A ball bearing, 35 mm outside and 17 mm bore, lies flush in the face of a steel hub and could creep out. Design the piece that keeps its outer ring in.

The hub's face has three M5 threads evenly spaced on a 48 mm circle round the bearing's axis. The shaft turns through the middle at 4,600 rpm and carries a circlip 24 mm across, just above the face. A pulley begins 11 mm above the face. Larger screw heads stand round the hub, and leave a clear circle of 98 mm. End thrust is slight, 200 N at most. It is a dry belt room; 300 pieces a year.

A flat ring does the job. Its 31 mm hole covers the outer 2 mm of the bearing all round, which is enough to catch the outer ring, and clears the turning circlip by 3.5 mm.

The outside is 64 mm. That leaves more than 5 mm of metal on both sides of the 5.5 mm screw holes and stays well inside the 98 mm circle.

I take 4.76 mm sheet. With low button heads on top the stack is about 7.5 mm high, so the pulley still clears it by 3.5 mm. For 200 N the thickness is generous, and the ring lies flat without any machining.

It is laser-cut from 5052-H32 in one pass and tumbled to take the edges off. Nothing about it needs a lathe, as the hole only has to clear the shaft.

The part in build123d (millimetres):

```python
"""Bearing retainer."""

import math
from collections import namedtuple
from build123d import *

PITCH = {3: 0.5, 4: 0.7, 5: 0.8, 6: 1, 8: 1.25, 10: 1.5, 12: 1.75, 16: 2, 20: 2.5, 24: 3}
CLEAR = {3: 3.4, 4: 4.5, 5: 5.5, 6: 6.6, 8: 9, 10: 11, 12: 13.5, 16: 17.5, 20: 22, 24: 26}
CHEEK_FLOOR = 104
SHEET_T = 4.76


def up(x=0, y=0, z=0):
    return Plane((x, y, z), (1, 0, 0), (0, 0, 1))


def polar(r, angle, x=0, y=0):
    return x + r * math.cos(math.radians(angle)), y + r * math.sin(math.radians(angle))


def circle_of(pcd, count):
    return [polar(pcd / 2, (k + 0.5) * 360 / count) for k in range(count)]


Cut = namedtuple("Cut", "kind name plane spots size depth above cored r pitch", defaults=(0, (0, 0), 0, 0))
MIDDLE = [(0, 0)]


def tap(name, plane, spots, m, depth, above=0, pitch=0):
    return Cut("tap", name, plane, spots, m, depth, above, pitch=pitch or PITCH[m])


def disc(r):
    with BuildSketch() as outline:
        Circle(r)
    return outline.sketch


RETAINER_SCREWS = tap("retainer screws", up(z=CHEEK_FLOOR), circle_of(48, 3), 5, 11)


def plate(outline, thickness, *holes):
    """A flat piece; holes: (diameter, spots)."""
    with BuildPart() as flat:
        with BuildSketch():
            add(outline)
            for d, spots in holes:
                with Locations(*spots):
                    Circle(d / 2, mode=Mode.SUBTRACT)
        extrude(amount=thickness)
    return flat.part


result = plate(disc(32), SHEET_T, (31, MIDDLE), (CLEAR[5], RETAINER_SCREWS.spots))
```
